A gas spring lifts the lid of a benchtop centrifuge and passes through a cut-out in the painted steel deck. This part lines the cut-out so that no bare sheet edge faces the spring or the user's fingers, and spills on the deck do not run straight in.

Measured from the cut-out's centre, x across the machine, y to the rear, z = 0 on the deck's top:
- Cut-out: 29 x 51 mm (x by y), corner radius 4.5 mm, sheet 1.5 mm thick. Fitted by hand from above, before the spring passes through.
- Moving parts: spring, its eye, screw head and lid bracket together sweep x from -9 to +10.2 mm and y from -20 to +20 mm. They should not touch the part.
- With the lid shut, the bracket's foot is 9 mm above the deck.
- No load except an occasional knock.
- Cleaning: water, detergent, 70% ethanol.
- Quantity: 2,000 a year.

The opening has to stay large, because the lid bracket dips into it as well as the spring. A 24 x 46 mm slot clears everything that moves by at least 1.8 mm across the machine and 3 mm lengthwise.

I mould the grommet in EPDM, which withstands the cleaning liquids and is soft enough to snap into the sheet without screws. Its collar is 2.5 mm thick and fills the 29 x 51 mm cut-out, covering the cut steel edge. Under the deck the collar steps out by 0.6 mm a side, which holds it, and then tapers so that a thumb can push it through.

The pad on top measures 36 x 58 mm and laps the deck by 3.5 mm all round. It is 4 mm high: a low kerb against liquid that still leaves 5 mm under the bracket's foot. Its outer sides slope and its top edge is rounded, so a cloth passes over it. A 0.8 mm chamfer breaks the slot's upper edge.

The part in CadQuery (millimetres):

```python
"""Strut grommet."""

import cadquery as cq

SKIN_T = 1.5
GROMMET = (36, 58)
GROMMET_SLOT = (24, 46)
GROMMET_H = 4
COLLAR_T = 2.5
size = GROMMET
slot = GROMMET_SLOT
height = GROMMET_H


def rounded_rect(width, length, radius):
    return cq.Sketch().rect(width, length).vertices().fillet(radius)


pad = (
    cq.Workplane("XY")
    .placeSketch(rounded_rect(*size, 9))
    .extrude(height, taper=8)
    .faces(">Z")
    .edges()
    .fillet(2)
)

collar = (
    cq.Workplane("XY")
    .placeSketch(rounded_rect(slot[0] + 2 * COLLAR_T, slot[1] + 2 * COLLAR_T, 2 + COLLAR_T))
    .extrude(-SKIN_T)
)

lip = (
    cq.Workplane("XY", origin=(0, 0, -SKIN_T))
    .placeSketch(
        rounded_rect(slot[0] + 2 * COLLAR_T + 1.2, slot[1] + 2 * COLLAR_T + 1.2, 2.6 + COLLAR_T)
    )
    .extrude(-3, taper=20)
)

opening = (
    cq.Workplane("XY")
    .placeSketch(rounded_rect(*slot, 2))
    .extrude(height + 5, both=True)
)

result = (
    pad.union(collar)
    .union(lip)
    .cut(opening)
    .edges(
        cq.selectors.BoxSelector(
            (-slot[0] / 2 - 0.5, -slot[1] / 2 - 0.5, height - 0.1),
            (slot[0] / 2 + 0.5, slot[1] / 2 + 0.5, height + 0.1),
            boundingbox=True,
        )
    )
    .chamfer(height / 5)
)
```
